Grip on smooth classroom floors is this tyre's job, on a robot that scrubs its wheels sideways whenever it turns. The rolling diameter is 65 mm, and the tyre may extend 15 mm either side of the wheel's mid-plane. It is glued to a rim with two grooves, each 50.5 mm in diameter and running from 9.7 to 11.8 mm off the mid-plane, between outer lips of 53.5 mm and inner ribs of 52.6 mm. A foam ring 16 mm wide supports the tread from inside. Each tyre carries 5 N in normal driving, up to 100 N when someone leans on the robot and 150 N against furniture. Yearly quantity: 8,000.

Natural rubber grips well and stretches enough to be fitted over a solid rim: the bead grows from 50.6 to 53.5 mm, about 6%. It is compression moulded. Four segments form the tread and draw outward, then the tyre is stripped off its mandrel, which stretches the bead about 19%.

The section is 26 mm wide with a 2.4 mm tread wall, soft enough to rest on the foam. The beads are 2.04 mm wide, leaving 0.03 mm a side for glue in the grooves.

The tread is 20 mm wide and crowned by 0.3 mm, so the middle touches first and the edges scrub less in a turn. Its straight grooves are 0.9 mm deep and leave 1.35 mm of rubber. Between them run two zigzag grooves of twelve waves, and 36 slanted sipes on each side break up the shoulders.

The model, in CadQuery:

```python
"""Tyre."""

from math import cos, radians, sin, tan
import cadquery as cq

SIDES = (-1, 1)
TYRE_D, TYRE_W = 65, 26
RIM_D = 53.5
SEAT_D = 50.5
LIP_T = 1.2
BEAD_W = 2.1
TYRE_WALL, TREAD_W, CROWN, TREAD_DEPTH, GLUE_GAP = 2.4, 20, 0.3, 0.9, 0.03
STRAIGHT_GROOVE_Z, GROOVE_W = 7.2, 0.8
WAVES, WAVY_GROOVES = 12, ((-2.5, -1.2, 1.2), (1.3, 3.4, 0.9))  # from, to, width
SIPE_SLANT = 35
SIPES = ((-1, 5.5, 3.3, 13), (-1, 15.5, 3.3, 11.2), (-1, 25.5, 4.7, 11),
         (1, 8, 4.7, 11), (1, 18, 3.6, 11.2), (1, 28, 3.6, 13))  # side, angle in its wave, from, to


def polar(r, angle):
    return r * cos(radians(angle)), r * sin(radians(angle)), 0


RIM_FACE = TYRE_W / 2
BEAD_OUT = RIM_FACE - LIP_T
BEAD_IN = BEAD_OUT - BEAD_W


def tyre_inside():
    """The inner skin's upper half, from the bead to the tread."""
    return [(SEAT_D / 2 + GLUE_GAP, BEAD_IN + GLUE_GAP), (RIM_D / 2, BEAD_IN + GLUE_GAP), (RIM_D / 2 + 1.5, RIM_FACE - TYRE_WALL),
            (TYRE_D / 2 - TYRE_WALL, BEAD_IN - 0.5)]


r, floor = TYRE_D / 2, TYRE_D / 2 - TREAD_DEPTH - CROWN / 2
lip, heel, inside = RIM_D / 2 + GLUE_GAP, BEAD_OUT - GLUE_GAP, tyre_inside()
wave = 360 / WAVES
skin = inside[::-1] + [(inside[0][0], heel), (lip, heel), (lip, RIM_FACE - 0.6)]
tyre = (
    cq.Workplane("XZ")
    .polyline([(a, -z) for a, z in skin])
    .threePointArc((r - 3.7, -RIM_FACE), (r - 1.7, -(RIM_FACE - 0.6)))
    .threePointArc((r - 0.7, -(RIM_FACE - 1.6)), (r - CROWN, -TREAD_W / 2))
    .threePointArc((r, 0), (r - CROWN, TREAD_W / 2))
    .threePointArc((r - 0.7, RIM_FACE - 1.6), (r - 1.7, RIM_FACE - 0.6))
    .threePointArc((r - 3.7, RIM_FACE), (lip, RIM_FACE - 0.6))
    .polyline(skin[-2::-1], includeCurrent=True)
    .close()
    .revolve(360, (0, 0), (0, 1))
)
grooves = (
    cq.Workplane("XZ")
    .pushPoints([(floor + 1, s * STRAIGHT_GROOVE_Z) for s in SIDES])
    .rect(2, GROOVE_W)
    .revolve(360, (0, 0), (0, 1))
)
tyre = tyre.cut(grooves)

# Two zigzag grooves round the middle
for start, end, width in WAVY_GROOVES:
    for half in (0, 180):
        sections = [
            cq.Workplane("XZ")
            .center(floor + 1.1, start + (end - start) * (0, 0.5, 1, 0.5)[k % 4])
            .rect(2, width)
            .rotate((0, 0, 0), (0, 0, 1), half + k * wave / 4)
            .val()
            for k in range(2 * WAVES + 1)
        ]
        tyre = tyre.cut(cq.Solid.makeLoft(sections, True))

# Slanted sipes in three lengths
for side, angle, start, end in SIPES:
    plane = cq.Plane(origin=polar(floor - 0.1, angle), xDir=(0, 0, side), normal=polar(1, angle))
    middle = (start + end) / 2
    sipe = (
        cq.Workplane(plane)
        .center(middle, side * (middle - STRAIGHT_GROOVE_Z) * tan(radians(SIPE_SLANT)))
        .slot2D((end - start) / cos(radians(SIPE_SLANT)) + GROOVE_W, GROOVE_W, side * SIPE_SLANT)
        .extrude(2)
    )
    ring = [sipe.rotate((0, 0, 0), (0, 0, 1), k * wave).val() for k in range(WAVES)]
    tyre = tyre.cut(cq.Compound.makeCompound(ring))

result = tyre
```
